This housing holds the driven end of an upright ball screw and its servo motor, on a ground steel plate that will be drilled to suit and is cut away behind the motor. The screw's axis lies 30 in front of the plate.

The datum is the lower face of the bearing pair, which is 32 outside and 18 wide; the motor is at the top, and "behind the datum" means toward it. A cap of 52 diameter clamps the pair with four M4 screws on a 42 circle. Behind the pair come a 20.4 sleeve, a 25 lock nut and a 32 coupling, whose clamp screws must be reached from the front. The screw ends 60 behind the datum. The motor's 14 shaft, 30 long, must start 2 further on; its flange is 60 square, with pilot 50 and four M5 on a 70 circle.

Two buffers with M4 studs stand on the housing's lower face, 37 either side of the axis. A sheet cover lies 60 off the plate, with M4 screws 35 either side, 46 behind the datum. Guide blocks pass on both sides, 116 apart. Peak thrust is 4.3 kN. Four a year.

Bearing seat and motor pilot must share one axis, so both are bored in a single block of 6061-T6, milled and anodised. Its length follows from the shafts: 60 + 2 + 30 = 92. It is 60 deep, to meet the cover, and 90 wide, which leaves 13 beside each passing guide block.

The bearings sit in a 32 bore, 18 deep, against a shoulder with a 27 hole that lets the sleeve through. Between shoulder and motor wall, a pocket 44 wide opens to the front, so a key reaches the coupling's screws. A 12 mm floor keeps the block stiff behind it.

When the screw pulls, the cap's four screws share 4.3 kN, about 1.1 kN each. Their threads are 9 deep, 2.25 diameters, because aluminium needs the length. Four M6 screws go through the sides into the plate, with sunk heads. Two 8 mm dowels fix the position and could carry the whole thrust: 4,300 / (2 x 50) = 43 N/mm².

CAD program (build123d, mm):

```python
"""Head housing.

The origin lies on the screw's axis, in the datum face. z points down in the machine, away from the motor.
The plate's face is at y = -30, so the open side of the pocket, in front in the machine, looks along +y, here named BACK.
"""

import math
from types import SimpleNamespace
from build123d import *

UP = (0, 0, 1)
DOWN = (0, 0, -1)
FRONT = (0, -1, 0)
BACK = (0, 1, 0)
RIGHT = (1, 0, 0)
HIGH = (Align.CENTER, Align.CENTER, Align.MAX)


def circle(pcd, angles, x=0, y=0):
    return [(x + pcd / 2 * math.cos(math.radians(a)), y + pcd / 2 * math.sin(math.radians(a))) for a in angles]


def row(count, pitch):
    return [(k - (count - 1) / 2) * pitch for k in range(count)]


def at_y(points, y):
    return [(x, y, z) for x, z in points]


def at_z(points, z):
    return [(x, y, z) for x, y in points]


def plan(points):
    return [p[:2] for p in points]


SQUARE = (45, 135, 225, 315)
CLEAR = {2: 2.4, 3: 3.4, 4: 4.5, 5: 5.5, 6: 6.6, 8: 9, 10: 11, 12: 13.5}  # ISO 273 clearance holes
SINK = {2: 4.2, 3: 6.5, 4: 8, 5: 10, 6: 11, 8: 14}  # counterbores for socket heads
LEAD_IN = 0.5  # chamfer of seats, pilots and shaft ends
FLANGE_60 = SimpleNamespace(size=60, t=7, pilot=50, holes=circle(70, SQUARE), m=5, shaft=14, shaft_l=30)
FLANGE_40 = SimpleNamespace(size=40, t=5, pilot=30, holes=circle(46, SQUARE), m=4, shaft=8, shaft_l=25)
SLIDE_DRIVE = SimpleNamespace(
    d=16, lead=10, speed=200, end=(12, 36, 14, 1, 10, 15), tail=(10, 26, 8, 15.1, 9.6), pair=(28, 16, 17, 23), lock_nut=22, coupling=(32, 16), clamp=(3, 10, 11, 3.5),
    nut=(28, 57), flange=(48, 40, 10), nut_holes=circle(38, (0, 45, 135, 180, 225, 315)), nut_m=5,
    motor=FLANGE_60, motor_l=100, torque=0.64, axis=30, width=90, wall=10, pocket=44, cap=(52, 5), cap_holes=circle(42, SQUARE), cap_m=4, foot_x=35, foot_m=6, dowel=(8, 20))
HEAD_DRIVE = SimpleNamespace(**{**vars(SLIDE_DRIVE), **dict(
    d=20, lead=5, speed=100, end=(15, 40, 12, 1, 12, 20), tail=(15, 32, 9, 20.4, 14.3), pair=(32, 18, 20.4, 27), lock_nut=25,
    nut=(36, 51), flange=(58, 44, 10), nut_holes=circle(47, (0, 45, 135, 180, 225, 315)), nut_m=6, motor_l=158, torque=1.27)})
ALIGN_DRIVE = SimpleNamespace(
    d=8, lead=2, speed=10, end=(6, 30, 8, 0.75, 4, 8), tail=None, pair=(17, 12, 9.5, 14), lock_nut=12, coupling=(20, 9), clamp=(2, 6, 6.5, 2),
    nut=(14, 16), flange=(27, 18, 4), nut_holes=circle(21, (30, 150, 210, 330)), nut_m=3,
    motor=FLANGE_40, motor_l=85, torque=0.32, axis=21, width=60, wall=8, pocket=28, cap=(32, 4), cap_holes=circle(25, SQUARE), cap_m=3, foot_x=24, foot_m=4, dowel=(5, 12))
SHAFT_GAP = 2
FOOT_END = 22
FOOT_GRIP = 5
for drive in (SLIDE_DRIVE, HEAD_DRIVE, ALIGN_DRIVE):
    drive.length = drive.end[1] + drive.end[5] + SHAFT_GAP + drive.motor.shaft_l  # of the housing
    drive.feet = [(x, z) for x in row(2, 2 * drive.foot_x) for z in (-FOOT_END, FOOT_END - drive.length)]
    drive.sleeve = drive.end[1] - drive.end[2] + 1 - drive.pair[1]
BUFFER_L = 25
BUFFER_GAP = 3
BUFFERS = [(-37, 0), (37, 0)]
NUT_HOLDER_L = 40
COVER_SCREW_X = (-35, 35)
RUN_OUT = BUFFER_L + BUFFER_GAP  # between a nut's holder at the end of its travel and the housing
SLIDE_OUT = 135
SLIDE_IN = 215
SLIDE_DRIVE.nut_at = RUN_OUT + SLIDE_OUT
SLIDE_DRIVE.thread = SLIDE_DRIVE.nut_at + NUT_HOLDER_L + SLIDE_IN + RUN_OUT
ALIGN_DRIVE.nut_at, ALIGN_DRIVE.thread = 32, 65
HEAD_DOWN = 471
HEAD_UP = 20
HEAD_OVERRUN = 1
HEAD_DRIVE.nut_at = RUN_OUT + HEAD_UP
HEAD_DRIVE.thread = HEAD_DRIVE.nut_at + NUT_HOLDER_L + HEAD_DOWN + HEAD_OVERRUN + BUFFER_L


def facing(way):
    return Location(Plane((0, 0, 0), z_dir=way))


def holes(points, d, depth, way=UP):
    """Round holes into a face that looks along way. A thread is drawn at its major diameter."""
    if points:
        with Locations(*[Pos(*p) * facing(way) for p in points]):
            Cylinder(d / 2, depth, align=HIGH, mode=Mode.SUBTRACT)


def counterbores(points, m, sink, depth, way=UP):
    holes(points, CLEAR[m], depth, way)
    holes(points, SINK[m], sink, way)


def seat(point, d, depth, way=UP):
    """A fitted bore with its lead-in."""
    holes([point], d, depth, way)
    with Locations(Pos(*point) * facing(way)):
        Cone(d / 2 - LEAD_IN, d / 2 + LEAD_IN, 2 * LEAD_IN, align=HIGH, mode=Mode.SUBTRACT)


def outline(points, radius=0):
    """A polygon with its corners rounded; a third number is that corner's own radius."""
    with BuildSketch() as shape:
        Polygon(*plan(points), align=None)
        for x, y, r in [(*p, radius)[:3] for p in points]:
            if r:
                fillet(shape.vertices().sort_by_distance((x, y, 0))[0], r)
    return shape.sketch


def oblong(width, span, radius):
    return outline([(-width / 2, span[0]), (width / 2, span[0]), (width / 2, span[1]), (-width / 2, span[1])], radius)


def sweep_along(axis, section, span, mode=Mode.ADD):
    """Extrudes a section between two values of an axis; it is drawn in (y, z) for X, in (x, z) for Y and in (x, y) for Z."""
    plane, way = {"X": (Plane.YZ.offset(span[0]), RIGHT), "Y": (Plane.XZ.offset(-span[0]), BACK), "Z": (Plane.XY.offset(span[0]), UP)}[axis]
    extrude(plane * section, span[1] - span[0], dir=way, mode=mode)


def housing_dowels(drive):
    return [(x, -drive.axis, -drive.length / 2) for x in row(2, 2 * drive.foot_x)]


def dowel_seats(drive, points):
    for point in points:
        seat(point, drive.dowel[0], drive.dowel[1] / 2 + 1, FRONT)


drive = HEAD_DRIVE

h, length, (outside, width, _, shoulder), motor = drive.axis, drive.length, drive.pair, drive.motor
with BuildPart() as housing:
    sweep_along("Y", oblong(drive.width, (-length, 0), 1), (-h, h))
    near, far = -width - 4, drive.wall - length
    sweep_along("Y", oblong(drive.pocket, (far, near), 6.5), (-drive.coupling[0] / 2 - 2, h), Mode.SUBTRACT)
    seat((0, 0, 0), outside, width)
    holes([(0, 0, 0)], shoulder, -near)
    seat((0, 0, -length), motor.pilot, 4, DOWN)
    holes([(0, 0, -length)], drive.coupling[0] + 2, drive.wall + 7, DOWN)
    holes(at_z(drive.cap_holes, 0), drive.cap_m, 2.25 * drive.cap_m)
    holes(at_z(motor.holes, -length), motor.m, 2.25 * motor.m, DOWN)
    counterbores(at_y(drive.feet, h), drive.foot_m, 2 * h - FOOT_GRIP * drive.foot_m - 10, 2 * h, BACK)
    dowel_seats(drive, housing_dowels(drive))
    if drive.tail:
        holes(at_z(BUFFERS, 0), 4, 10)
        holes([(x, h, -length / 2) for x in COVER_SCREW_X], 4, 9, BACK)

result = housing.part
```
